- Turns a stir-fry pot: it takes torque from a gearhead and passes it to a coupler under the pot. 36 N m continuous, 50 N m peak.
- Datum: the face on which the coupler sits, 48 mm across. Distances run rearward.
- The coupler has a hexagon socket, 24.2 mm across flats and 13 mm deep. It must be able to rock slightly. Springs under an M8 shoulder screw pull it onto the face with 600 N.
- Shaft seal for 35 mm, from 9 to 16 mm.
- Two bearings, 30 x 62 x 16 mm, with a 28 mm spacer between: from 18 to 78 mm. A locknut M30 x 1.5 clamps them from behind.
- The gearhead's shaft is 16 mm with a 5 mm key. It enters from the rear, and its tip is at 61 mm.
- Steam and some grease in front of the seal; 300 a year.

Everything here must run true to one axis, so the bearing seats, the thread and the gearhead's bore are turned in one chucking. The material is stainless 304, since the front end meets steam.

A 4 mm flange makes the coupler's seat. The hexagon ahead of it is 23.9 mm across flats and 12 mm long; the 0.3 mm of play lets the coupler rock. Behind the flange, 35 mm carries the seal and ends in the shoulder for the front bearing. The bearing seats are 30 k6.

The keyway in the rear bore is blind, so it is cut with a slotting tool, which needs somewhere to run out: a groove 22 mm across and 4 mm wide at its end. The hexagon is still the weakest section: 50 N m gives about 50,000 / (0.188 × 23.9³) = 19.5 MPa in shear, which leaves plenty in hand.

The part in build123d (millimetres):

```python
"""Spindle. Hexagon and M8 for the coupler, two 30 k6 seats, M30 x 1.5, and a keyed bore for the gearhead. The coupler's face is z = -108, and z runs forward"""

from build123d import *

COUPLER_SEAT = -108
HEX_AF = 23.9
HEX_LENGTH = 12
DRAW_THREAD = 16
SPINDLE_D, SPINDLE_END, SPINDLE_FLANGE, SPINDLE_SEAL = 30, -195, 48, (35, 52, 7)
SEAT_D = SPINDLE_D + 0.01  # k6
BEARING_FRONT = -126
GEAR_SHAFT = 16
GEAR_SOCKET, KEYWAY_END = -160, -168
KEYWAY_RELIEF = (22, KEYWAY_END, 4)  # the groove that the keyway runs out into: diameter, start, width
STAND = (Align.CENTER, Align.CENTER, Align.MIN)


def rounded_outline(corners):
    """A polygon whose corners (x, y, radius) are rounded."""
    with BuildSketch() as outline:
        with BuildLine():
            Polyline(*[c[:2] for c in corners], close=True)
        make_face()
        for x, y, radius in (c for c in corners if len(c) == 3):
            fillet(outline.vertices().sort_by_distance((x, y, 0))[0], radius)
    return outline.sketch


def half_section(*corners):
    """Corners (radius, z) of a turned piece, to be revolved about z."""
    return Plane.XZ * rounded_outline(corners)


def keyed(d, width, height):
    """A shaft or bore with a key or keyway that stands height above it, toward +x."""
    with BuildSketch() as shape:
        Circle(d / 2)
        Rectangle(d / 2 + height, width, align=(Align.MIN, Align.CENTER))
    return shape.sketch


SPINDLE_TIP, SPINDLE_COLLAR, SPINDLE_KEY = COUPLER_SEAT + HEX_LENGTH, COUPLER_SEAT - 4, (5, 2.3)
SPINDLE_OUTSIDE = [(12.5, SPINDLE_TIP), (14, SPINDLE_TIP - 1.5), (14, COUPLER_SEAT), (SPINDLE_FLANGE / 2, COUPLER_SEAT), (SPINDLE_FLANGE / 2, SPINDLE_COLLAR), (SPINDLE_SEAL[0] / 2, SPINDLE_COLLAR),
                   (SPINDLE_SEAL[0] / 2, BEARING_FRONT + 1), (SPINDLE_SEAL[0] / 2 - 0.4, BEARING_FRONT), (SEAT_D / 2, BEARING_FRONT), (SEAT_D / 2, SPINDLE_END + 1), (SEAT_D / 2 - 1, SPINDLE_END)]

with BuildPart() as spindle:
    revolve(half_section(*SPINDLE_OUTSIDE, (GEAR_SHAFT / 2, SPINDLE_END), (GEAR_SHAFT / 2, GEAR_SOCKET), (0, GEAR_SOCKET), (0, SPINDLE_TIP)), Axis.Z)
    with BuildSketch(Plane.XY.offset(COUPLER_SEAT)):
        Circle(SPINDLE_D)
        RegularPolygon(HEX_AF / 2, 6, major_radius=False, mode=Mode.SUBTRACT)
    extrude(amount=HEX_LENGTH, mode=Mode.SUBTRACT)
    with Locations((0, 0, SPINDLE_TIP)):
        Hole(8 / 2, DRAW_THREAD)
        Hole(6.8 / 2, DRAW_THREAD + 5)
    extrude(Pos(0, 0, SPINDLE_END) * keyed(GEAR_SHAFT, *SPINDLE_KEY), amount=KEYWAY_END - SPINDLE_END, mode=Mode.SUBTRACT)
    with Locations((0, 0, KEYWAY_END)):
        Cylinder(KEYWAY_RELIEF[0] / 2, KEYWAY_RELIEF[2], align=STAND, mode=Mode.SUBTRACT)

result = spindle.part
```
